- Job: load the disc spring of a slip clutch on a motor shaft, and carry the motor's code disc. It must be adjustable after wear, with the disc in place.
- Datum: the plane where it meets the spring; distances run rearward.
- Shaft: M12 × 0.5 thread with two flats 11.2 across, ending at 2.83 mm. The clutch plates are keyed to the flats, so no slip torque arrives here.
- Spring: 14.2 bore, 23 outside, at least 0.45 thick, touching at its inner edge with up to 245 N.
- Code disc: 18 bore, 26.5 outside, 0.5 thick, reading face at 4.63.
- A magnet ring with its carrier, 15.5 across, turns separately on the same axis from 3.23 rearward.
- A fixed cover with a 26.7 bore ends at 0.33; a circuit board begins at 7.33. Tools reach in only between them.
- Speed 3,000 rpm; 6,000 a year.

One piece does both jobs, because spring and code disc sit within 5 mm of each other on the same shaft. It is turned from 7075-T6 bar in line with its thread, so the disc runs true.

A 14 mm spigot, 0.4 high, centres the spring and stays shorter than the spring is thick, so it can't touch the clutch plate. The thread is 3.2 mm long, about six turns; 245 N puts only some 5 MPa of shear on it. A nylon patch locks it and lets it be set again.

The 25.5 mm rim clears the cover by 0.6 mm all round. Four 2 mm holes in the rim take a tommy bar from the side, the only way in once the board is on. At the rear, a 17.96 mm spigot centres the code disc, and a 16.4 mm recess leaves 0.45 mm round the magnet ring.

The part in CadQuery (millimetres):

```python
"""Clutch nut. The plane where it meets the spring, the brief's datum, lies at z = -1.27 here, and rearward is -z."""

import math
import cadquery as cq

SLIP = 0.04
TAIL_D = 12
SPRING_ID = 14.2
NUT_SPIGOT = 0.4
NUT_KEY = 2
NUT_KEY_DEPTH = 2.5
HUB_SLEEVE = 3.3
HUB_DISC = 0.8
MOTOR_RING, OUTPUT_RING = (18, 26.5, 0.5), (10.6, 15.5, 3)
HUB_FLOOR = -HUB_SLEEVE - HUB_DISC
DISC_SEAT = HUB_FLOOR - 1.3
DISC_FACE = DISC_SEAT - MOTOR_RING[2]
NUT_FACE = -1.27
NUT_TIP = NUT_FACE + NUT_SPIGOT
EDGE = 0.2
TIP_EDGE = 0.1


def clutch_nut_holes():
    """For a tommy bar, which reaches in between the fixed cover and the circuit board while the shaft is held still."""
    rim = (MOTOR_RING[1] - 1) / 2
    r = NUT_KEY / 2
    point = r / math.tan(math.radians(70))
    hole = (
        cq.Workplane("XZ", origin=(rim, 0, (NUT_FACE + DISC_SEAT) / 2))
        .polyline([(0.3, 0), (0.3, r), (-NUT_KEY_DEPTH, r), (-NUT_KEY_DEPTH - point, 0)])
        .close()
        .revolve(360, (0, 0, 0), (1, 0, 0))
    )
    return [hole.rotate((0, 0, 0), (0, 0, 1), angle) for angle in (0, 90, 180, 270)]


def make_clutch_nut():
    """Centres and loads the disc spring, and carries the motor's code disc. No slip torque reaches it: a nylon patch on its thread locks it, and lets it be set again."""
    bore = TAIL_D / 2
    recess = (OUTPUT_RING[1] + 0.9) / 2
    spigot = (SPRING_ID - 0.2) / 2
    rim = (MOTOR_RING[1] - 1) / 2
    disc = (MOTOR_RING[0] - SLIP) / 2
    # Half section, with its outer corners chamfered
    nut = (
        cq.Workplane("XZ")
        .polyline([
            (bore + EDGE, NUT_TIP),
            (bore, NUT_TIP - EDGE),
            (bore, HUB_FLOOR + EDGE),
            (bore + EDGE, HUB_FLOOR),
            (recess, HUB_FLOOR),
            (recess, DISC_FACE + EDGE),
            (recess + EDGE, DISC_FACE),
            (disc - EDGE, DISC_FACE),
            (disc, DISC_FACE + EDGE),
            (disc, DISC_SEAT),
            (rim - EDGE, DISC_SEAT),
            (rim, DISC_SEAT + EDGE),
            (rim, NUT_FACE - EDGE),
            (rim - EDGE, NUT_FACE),
            (spigot, NUT_FACE),
            (spigot, NUT_TIP - TIP_EDGE),
            (spigot - TIP_EDGE, NUT_TIP),
        ])
        .close()
        .revolve(360, (0, 0, 0), (0, 1, 0))
    )
    for hole in clutch_nut_holes():
        nut = nut.cut(hole)
    return nut


result = make_clutch_nut()
```
